In a parallel linkage that holds a levelling head upright, this is the lower bar. It works beside two 400 mm arms and must match their length.

- Each end sits in a fork with a gap of 31, on a 20 mm pin; the pins are 400 apart.
- The pins turn in bought bronze bushes, 23 outside and 30 long, that press into the bar. Grease comes from the pin.
- Force along the bar: up to 7.5 kN, push or pull, from the pitch actuator.
- An error in length tilts the head, but the actuator can trim it out.
- Slurry splashes from below.
- 60 a year.

A hollow section 30 mm wide fills the 31 mm fork with 0.5 mm to spare each side and is exactly as long across as the bush, so the bar needs no welded eyes or spacers. I saw it from S235 tube, 30 × 40 × 3, 444 mm long. It weighs about 1.3 kg; solid bar of that size would weigh 4.2.

Two 23 mm holes, 400 apart, are reamed for the bushes. The force bears on two 3 mm walls: 7,500 / (2 × 23 × 3) = 54 MPa. Behind each hole 10.5 mm of wall remains, in shear at 7,500 / (4 × 10.5 × 3) = 60 MPa. At this length the tube would yield, at about 85 kN, before it buckled, so the fork sets the section, not the load.

Since the actuator trims the tilt, ordinary drilling accuracy on the 400 will do. The tube is powder coated.

The model, in FreeCAD:

```python
"""Pitch link."""

import FreeCAD as App
import Part
from FreeCAD import Vector

WALL = 3
EYE_W = 30
LINK_BUSH_D = 23
ARM_L = 400
LINK_TUBE, LINK_END = (EYE_W, 40), 22
X = Vector(1, 0, 0)


def holes(shape, places, up, d, depth):
    """Holes that go down from each place."""
    return shape.cut([Part.makeCylinder(d / 2, depth, p, up * -1) for p in places])


def rounded_bar(w, h, r, length):
    """A bar along z, centred on the axis, with rounded corners."""
    bar = Part.makeBox(w, h, length, Vector(-w / 2, -h / 2, 0))
    return bar.makeFillet(r, [e for e in bar.Edges if e.BoundBox.ZLength > length / 2])


def box_section(w, h, wall, length):
    """EN 10219 hollow section."""
    outer = rounded_bar(w, h, 1.5 * wall, length)
    return outer.cut(rounded_bar(w - 2 * wall, h - 2 * wall, 0.5 * wall, length))


link = box_section(*LINK_TUBE, WALL, ARM_L + 2 * LINK_END)
link = holes(link, [Vector(EYE_W / 2, 0, LINK_END + z) for z in (0, ARM_L)], X, LINK_BUSH_D, EYE_W)

result = link
Part.show(result)
```
